The last gear of a cleaning robot's brush drive turns the bristle roller at about 900 rpm and passes 0.17 N m at peak. Measured from the gear case's outer face, the gear runs in a 12.05 mm hole through the case wall (0 to 2.4 mm) and a 6.05 mm hole through the lid (13.9 to 16.3 mm). Case and lid are nylon. A nylon idler drives it at a centre distance of 19.8 mm: module 0.6, 40 teeth, profile shift −0.3, teeth from 9.35 to 13.35 mm. The roller's shaft, 6 mm square, enters 4 mm deep. Owners take the roller out by tilting its far end down, so the shaft must leave at an angle. Hair and dust are about. Yearly need: 50,000.

Acetal runs well against the nylon idler and is its own bearing in both holes, so no bushes are needed. The gear is moulded in one piece with its journals, 11.8 mm in the case and 5.8 mm in the lid.

The centre distance fixes 2 × 19.8/0.6 − 40 = 26 teeth, with a shift of +0.3 to match the idler. They are 5 mm wide and overlap the idler's 4 mm at both ends. The tooth force is 170/7.8 = 22 N, or about 26 N/mm² at the root with a form factor of 0.35.

The square socket is 6.7 mm at its mouth and closes at 4° to 6.1 mm, so the shaft can tilt out yet is held with little play at the bottom. A collar behind the case wall keeps the gear from moving out toward the roller. The core is hollowed from both ends, but the walls are not yet even: between the collar's shoulder and the teeth, 4 mm of acetal is left round the core, against 1.9 mm under the teeth, and it is likely to sink or form voids. Before the mould is made, the ring-shaped hollow on the lid's side must be carried on as a groove, 8.6 mm inside and 10.4 mm outside diameter, down to 5.3 mm from the case's outer face. That leaves 1.6 mm on both sides of the groove and 3.2 mm at the thickest, beside the socket.

The model, in build123d:

```python
"""Bristle gear."""

import math
from build123d import *

WALL = 2.4
DRAFT = 0.6
GAP = 0.3  # play between mouldings that move
CHAMBER = 11.5  # depth of every gear chamber
ARM_T = CHAMBER + 2 * WALL
BRISTLE_WHEEL = (0.6, 26, 0.3)
ROLLER_TEETH = 8.6
SQUARE = 6


def lean(height, angle=DRAFT):
    return height * math.tan(math.radians(angle))


def step(point, length, angle):
    return point[0] + length * math.cos(math.radians(angle)), point[1] + length * math.sin(math.radians(angle))


def upward(edges):
    face = Face(Wire(edges))
    return face if face.normal_at().Z > 0 else -face


def outline(*corners):
    """A polygon; a third number rounds that corner."""
    points, ends = [Vector(c[0], c[1]) for c in corners], []
    for k, corner in enumerate(corners):
        p, r = points[k], corner[2] if len(corner) > 2 else 0
        u, v = (points[k - 1] - p).normalized(), (points[(k + 1) % len(points)] - p).normalized()
        half = math.radians(u.get_angle(v)) / 2
        ends.append((p + u * (r / math.tan(half)), p + (u + v).normalized() * (r / math.sin(half) - r), p + v * (r / math.tan(half))) if r > 0 else (p, None, p))
    edges = []
    for (first, mid, last), following in zip(ends, ends[1:] + ends[:1]):
        if mid is not None:
            edges.append(Edge.make_three_point_arc(first, mid, last))
        if (following[0] - last).length > 1e-6:
            edges.append(Edge.make_line(last, following[0]))
    return upward(edges)


def rect(x0, x1, y0, y1, r=0):
    return outline((x0, y0, r), (x1, y0, r), (x1, y1, r), (x0, y1, r))


def patch(width, height, at=(0, 0), r=0):
    return rect(at[0] - width / 2, at[0] + width / 2, at[1] - height / 2, at[1] + height / 2, r)


def teeth(gear):
    """Involute teeth of 20 degrees, one of them on +x; the larger wheel of a pair gives most of the backlash."""
    m, z, shift = gear
    pressure, backlash = math.radians(20), 0.03 if shift > 0 else 0.09
    base, root, tip = m * z / 2 * math.cos(pressure), m * (z / 2 + shift - 1.25), m * (z / 2 + shift + 1)
    involute = lambda a: math.tan(a) - a
    half = lambda r: math.degrees((math.pi / 2 + 2 * shift * math.tan(pressure) - backlash / m) / z + involute(pressure) - involute(math.acos(min(base / r, 1))))
    start, edges = max(base, root), []
    for k in range(z):
        at = lambda r, side, k=k: step((0, 0), r, 360 * k / z + side * half(r))
        radii = start, (start + tip) / 2, tip
        edges += [Edge.make_three_point_arc(*(at(r, -1) for r in radii)), Edge.make_line(at(tip, -1), at(tip, 1)),
                  Edge.make_three_point_arc(*(at(r, 1) for r in radii[::-1]))]
        if start - root > 0.3:
            edges += [Edge.make_line(at(start, 1), at(root, 1)), Edge.make_line(at(root, 1), at(root, -1, k + 1)), Edge.make_line(at(root, -1, k + 1), at(start, -1, k + 1))]
        elif start > root:
            edges.append(Edge.make_three_point_arc(at(start, 1), step((0, 0), root, 360 * (k + 0.5) / z), at(start, -1, k + 1)))
        else:
            edges.append(Edge.make_line(at(root, 1), at(root, -1, k + 1)))
    return upward(edges)


def prism(face, z0, z1, draft=DRAFT):
    """A sketch drawn from z0 to z1, narrowing toward z1."""
    solid = Solid.extrude(Pos(0, 0, z0) * face, (0, 0, z1 - z0))
    if not draft:
        return solid
    sides = [f for f in solid.faces() if f.bounding_box().size.Z > abs(z1 - z0) / 2]
    return solid.draft(sides, Plane((0, 0, z0), z_dir=(0, 0, math.copysign(1, z1 - z0))), draft)


def turned(*profile, at=(0, 0)):
    """A half section (r, z) turned about an upright axis."""
    return Pos(*at) * Solid.revolve(Location(Plane.XZ) * outline(*profile), 360, Axis.Z)


def cone(d, z0, z1, at=(0, 0), draft=DRAFT):
    return turned((0, z0), (d / 2, z0), (d / 2 - lean(abs(z1 - z0), draft), z1), (0, z1), at=at)


def pad(faces, z0, z1, draft=DRAFT, mode=Mode.ADD):
    add([prism(face, z0, z1, draft) for face in (faces if isinstance(faces, list) else [faces])], mode=mode)


def pocket(faces, z0, z1, draft=DRAFT):
    pad(faces, z0, z1, draft, Mode.SUBTRACT)


def bosses(points, d, z0, z1, draft=DRAFT):
    add([cone(d, z0, z1, at, draft) for at in points])


def cored(points, d, z0, z1, draft=DRAFT):
    add([cone(d, z0, z1, at, draft) for at in points], mode=Mode.SUBTRACT)


def cut(*solids):
    add(list(solids), mode=Mode.SUBTRACT)


size = BRISTLE_WHEEL
neck = [(6.8, ROLLER_TEETH)]

face, root = WALL + CHAMBER - GAP, size[0] * (size[1] / 2 + size[2] - 1.25)
with BuildPart() as gear:
    add(turned((0, 0), (5.6, 0), (5.9, 0.3), (5.9, WALL + GAP), (6.7, WALL + GAP), *neck, (0, ROLLER_TEETH)))
    pad(teeth(size), ROLLER_TEETH, face, 0)
    if root > 6:
        cut(turned((2.9, face), (2.95, ROLLER_TEETH + 0.2), (root - 1.95, ROLLER_TEETH + 0.2), (root - 1.9, face)))
    bosses([(0, 0)], 5.8, face, ARM_T, 0)
    pocket(patch(SQUARE + 0.72, SQUARE + 0.72), 0, 4.3, 4)
    cored([(0, 0)], 5.4, 4.3, 6.8)
    cored([(0, 0)], 3.1, ARM_T, 6.8)

result = gear.part
```
